Two lift arms of 8 mm steel plate carry a scrubber's brush head, and this piece joins them so that they rise together. Their inner faces stand 135 mm to each side of the machine's centre, and a 16 mm shaft, on which the arms turn, runs across on the piece's own axis. A foot pedal is hung on its rear by two steel lugs, 37 mm right of centre, which span 37.8 mm in height about that axis and bring in up to 66 N·m; the place is wet, and 2,000 are needed a year.

The piece must carry torque and let a shaft through its middle, which points to a closed tube. A square one also gives the pedal's lugs a flat rear face. Cold-formed S235 tube needs only a saw cut at each end and welds directly to the arms.

The length is 270 mm, from arm to arm. The 40 mm section takes the 37.8 mm stack of lugs, whose outer edges reach on to its rounded corners, so the weld must fill the gap there. Its 34 mm bore leaves 9 mm round the 16 mm shaft.

With a 3 mm wall, even the whole 66 N·m on one side gives a shear stress of only 66,000 / (2 × 37² × 3) = 8 MPa. The size follows from the lugs, not from strength. The tube is powder coated after welding.

The model, in FreeCAD:

```python
"""Yoke tube."""

import FreeCAD as App
import Part
from FreeCAD import Vector

ARM_Y = 135
YOKE_TUBE = 40
YOKE_WALL = 3


def square_bar(size, radius):
    """A square bar along y, with its long edges rounded."""
    bar = Part.makeBox(size, 2 * ARM_Y, size, Vector(-size / 2, -ARM_Y, -size / 2))
    long_edges = [e for e in bar.Edges if e.BoundBox.YLength > ARM_Y]
    return bar.makeFillet(radius, long_edges)


def square_tube(size, wall):
    """A cold-formed square tube."""
    outer = square_bar(size, 1.5 * wall)
    inner = square_bar(size - 2 * wall, 0.5 * wall)
    return outer.cut(inner)


tube = square_tube(YOKE_TUBE, YOKE_WALL)

result = tube
Part.show(result)
```
